- The iron ring of an external rotor, turning around a two-pole, 12-slot stator. It carries the fan's blades.
- Stator: 66 mm across, 35 mm long; air gap 0.3 mm; 0.88 mWb a pole.
- An aluminium cage is to be die-cast through the ring. Its bars need passages, and no metal may run into the air gap.
- The torque should not pulse as the bars pass the stator's slots.
- Outside: a blade ring with an 89.51 mm collar is pressed on with 0.09 mm of interference, then welded.
- Up to 3,000 rpm; starting torque 0.75 Nm.
- 50,000 a year.

The neighbours give three sizes: a 66.6 mm bore for the gap, an 89.6 mm outside for the collar, and 35 mm of length to match the stator.

In between go 28 passages for bars of 6 x 2.8 mm. Their long side lies round the ring, which leaves a 7.9 mm yoke outside them. Half the pole flux there makes 0.44 mWb / (7.9 x 35 mm²) = 1.6 T. The webs between bars are 2 mm wide.

The passages are closed toward the bore by a 0.8 mm bridge, which keeps the molten aluminium out of the gap. They twist by 25° along the stack, close to the stator's 30° slot pitch, so a bar doesn't pass a slot all at once.

M400-50A sheet of 0.5 mm is stamped with one outline and interlocked with the twist. The weldable steel rim takes the blade ring directly.

CAD program (CadQuery, mm):

```python
"""Rotor stack."""

import cadquery as cq

STACK_Z, STACK_L = 26, 35
STATOR_R, AIR_GAP = 33, 0.3
ROTOR_R = 44.8
BORE_R = STATOR_R + AIR_GAP
BARS, BAR_T, BAR_W, BRIDGE, SKEW = 28, 2.8, 6, 0.8, 25  # skewed against the stator's slot harmonics


def cage_bars():
    sections = [
        cq.Workplane("XY", origin=(0, 0, STACK_Z + share * STACK_L))
        .transformed(rotate=(0, 0, share * SKEW))
        .center(BORE_R + BRIDGE + BAR_T / 2, 0)
        .slot2D(BAR_W, BAR_T, 90)
        .val()
        for share in (0, 0.5, 1)
    ]
    bar = cq.Solid.makeLoft(sections)
    return cq.Workplane("XY").polarArray(0, 0, 360, BARS).eachpoint(lambda place: bar.moved(place))


bore_stock = 0
rim_stock = 0

stack = (
    cq.Workplane("XY", origin=(0, 0, STACK_Z))
    .circle(ROTOR_R + rim_stock)
    .circle(BORE_R - bore_stock)
    .extrude(STACK_L)
    .cut(cage_bars())
)

result = stack
```
